- Job: closes the low bay between the two cross beams of a palletizing cell's base, under the pallet guides.
- Datum: the shop floor, and the base's long centreline.
- Beams: their facing walls are 1,462 mm apart. Each wall is flat from 24 mm above the floor upward, with a 9 mm corner radius below that.
- Pallet guides: their feet pass over this part with undersides 29 mm above the floor. Pallets stand from 432 mm either side of the centreline, so nothing may reach beyond that.
- Load: someone may step on the middle (1,000 N). It must not touch the floor, which is 23 mm below its underside.
- Surroundings: dust, splashes, sweeping.
- Quantity: 200 a year.

The part has to bridge 1,462 mm and stay under the guides' feet at 29 mm. A flat plate of S235, laser-cut and welded to both beams, does it without ribs or folds.

Thickness comes from the footstep. With the ends held by the welds, 1,000 N in the middle bends a 4.76 mm plate by 1,000 x 1,462³ / (192 x 210,000 x 7,730) = 10 mm. Its own 47 kg adds about 2 mm, so it stays clear of the floor. 

The width is 860.5 mm, which keeps each edge about 2 mm inside the pallet line. There are no holes: nothing is fastened to it.

The model, in build123d:

```python
"""Floor plate. z = 0 is its underside, 23 mm above the shop floor; y = 0 is the base's long centreline."""

from functools import cache
from build123d import *

BASE_X0, BASE_X1 = -770, 962
BEAM_W = 140
SHORT_BEAM = 870
SHORT_OUT = 10  # the short beam stands out beyond the deck
LONG_X, SHORT_X = BASE_X0 + BEAM_W / 2, BASE_X1 + SHORT_OUT - BEAM_W / 2
BAY_X0, BAY_X1 = LONG_X + BEAM_W / 2, SHORT_X - BEAM_W / 2
BEAM_CAP_T = 4.76
FLOOR_T = 4.76


def block(x0, x1, y0, y1, z0, z1, mode=Mode.ADD):
    with Locations(((x0 + x1) / 2, (y0 + y1) / 2, (z0 + z1) / 2)):
        Box(abs(x1 - x0), abs(y1 - y0), abs(z1 - z0), mode=mode)


@cache
def make_floor_plate():
    with BuildPart() as plate:
        block(BAY_X0, BAY_X1, BEAM_CAP_T - SHORT_BEAM / 2, SHORT_BEAM / 2 - BEAM_CAP_T, 0, FLOOR_T)
    return plate.part


result = make_floor_plate()
```
